- Seals a cable outlet on a motor housing, and closes the slot where three power cores go through the wall.
- Datum: middle of the flat seat; "rear" is away from the shaft end.
- Outlet: a recess 0.8 mm deep runs round its opening, 16.0 × 19.2 outside and 13.4 × 16.6 inside, the longer side front to rear.
- Slot: 9.4 × 4.2 mm, centred 6.2 to the rear, narrowing by 4° a side through a 4 mm wall into a 56 mm bore.
- Cores: three, 1.5 mm thick, 2.4 mm apart, 6.35 to the rear.
- An earth lug needs bare metal from 2.4 to the rear of the middle, forward.
- Liquid resin is later poured behind the wall under vacuum, and must not come through.
- IP65, about 105 °C; 50,000 a year.

Two leaks lie close together here, water from outside and resin from inside, so one FKM moulding stops both and can't be fitted without its other half.

The outer bead is 1.2 mm wide and 1 mm thick. Closed into the 0.8 mm recess, it is squeezed by a fifth. Its edges are rounded, which leaves the rubber room to spread.

A web 0.8 mm thick joins the bead to a plug for the slot. It ends 3.2 mm to the rear of the middle, so the earth lug sits on bare metal. The plug follows the slot's taper and is 0.1 mm larger on each side; pushed in, it wedges tight. Its end is curved to match the bore. Three 1.4 mm holes grip the 1.5 mm cores and keep them apart.

The mould parts at half the bead's height, and pins in its lower half form the holes.

The part in build123d (millimetres):

```python
"""Outlet gasket. A sealing bead, and a web that carries the grommet for the three phase cores. The pad stays bare for the earth lug."""

import math
from build123d import *

HOUSING_L = 65
PAD_W, PAD_L, SEAT_Y = 25.4, 21, 32  # the outlet's pad, and the height of its seat above the motor's axis
LEAD_SLOT_W, LEAD_SLOT_L, LEAD_SLOT_Z, LEAD_SLOT_DRAFT = 9.4, 4.2, -6.2, 4  # for the phase cores, from the middle of the pad
STATOR_D = 56
SHEET, SHEETS, STACK_FRONT = 0.5, 64, -22  # the motor's stack of steel sheets, whose rear end sets where the cores run
STACK_L = SHEETS * SHEET
STACK_REAR = STACK_FRONT - STACK_L
CAP_H = 5.1
RING_BOARD_T = 1
RING_BOARD_Z = STACK_REAR - CAP_H - RING_BOARD_T
POWER_OUTLET_AT = (0, SEAT_Y, -HOUSING_L + PAD_L / 2)
POWER_BODY_W = 16.6
POWER_BODY_BACK = -9.9
POWER_WALL = 1.6
GASKET_W = 1.2
GASKET_T = 1
GROMMET_T, GROMMET_WEB_END, GROMMET_FIT = 0.8, -3.2, 0.1  # the grommet is tight in its slot and on the cores, and keeps the potting in
POWER_CORE_D = 1.5
CORE_PITCH, CORE_Z = 2.4, RING_BOARD_Z - POWER_CORE_D / 2  # the phase cores in their grommet


def slope(degrees):
    return math.tan(math.radians(degrees))


def level(y):
    """A sketch plane at height y that faces up; its second axis runs along -z."""
    return Plane((0, y, 0), x_dir=(1, 0, 0), z_dir=(0, 1, 0))


def lead_slot(top, bottom, inset=0.0):
    """The tapered slot for the phase cores, between two heights above the outlet's seat."""
    grown = top * slope(LEAD_SLOT_DRAFT) - inset
    with BuildPart(mode=Mode.PRIVATE) as slot:
        with BuildSketch(level(top)):
            with Locations((0, -LEAD_SLOT_Z)):
                RectangleRounded(LEAD_SLOT_W + 2 * grown, LEAD_SLOT_L + 2 * grown, 1.6 + grown)
        extrude(amount=top - bottom, dir=(0, -1, 0), taper=LEAD_SLOT_DRAFT)
    return slot.part


POWER_ROOM = (POWER_BODY_W - 2 * POWER_WALL, -2 * (POWER_BODY_BACK + POWER_WALL))

with BuildPart() as gasket:
    with BuildSketch(level(0)):
        RectangleRounded(POWER_ROOM[0] + 2 * GASKET_W, POWER_ROOM[1] + 2 * GASKET_W, 1.3 + GASKET_W)
        RectangleRounded(*POWER_ROOM, 1.3, mode=Mode.SUBTRACT)
    extrude(amount=GASKET_T)
    fillet(gasket.faces().sort_by(Axis.Y)[0].edges() + gasket.faces().sort_by(Axis.Y)[-1].edges(), 0.45)
    with BuildSketch(level(0)):
        RectangleRounded(POWER_ROOM[0] + GASKET_W, POWER_ROOM[1] + GASKET_W, 1.3 + GASKET_W / 2)
        with Locations((0, -GROMMET_WEB_END)):
            Rectangle(PAD_W, PAD_L, align=(Align.CENTER, Align.MAX), mode=Mode.SUBTRACT)
    extrude(amount=GROMMET_T)
    add(lead_slot(0, STATOR_D / 2 - SEAT_Y - 1, -GROMMET_FIT))
    with Locations((0, -SEAT_Y, 0)):
        Cylinder(STATOR_D / 2, PAD_L, mode=Mode.SUBTRACT)
    with BuildSketch(level(GASKET_T)):
        with Locations((0, POWER_OUTLET_AT[2] - CORE_Z)):
            with GridLocations(CORE_PITCH, 1, 3, 1):
                Circle((POWER_CORE_D - GROMMET_FIT) / 2)
    extrude(amount=-SEAT_Y / 2, mode=Mode.SUBTRACT)

result = gasket.part
```
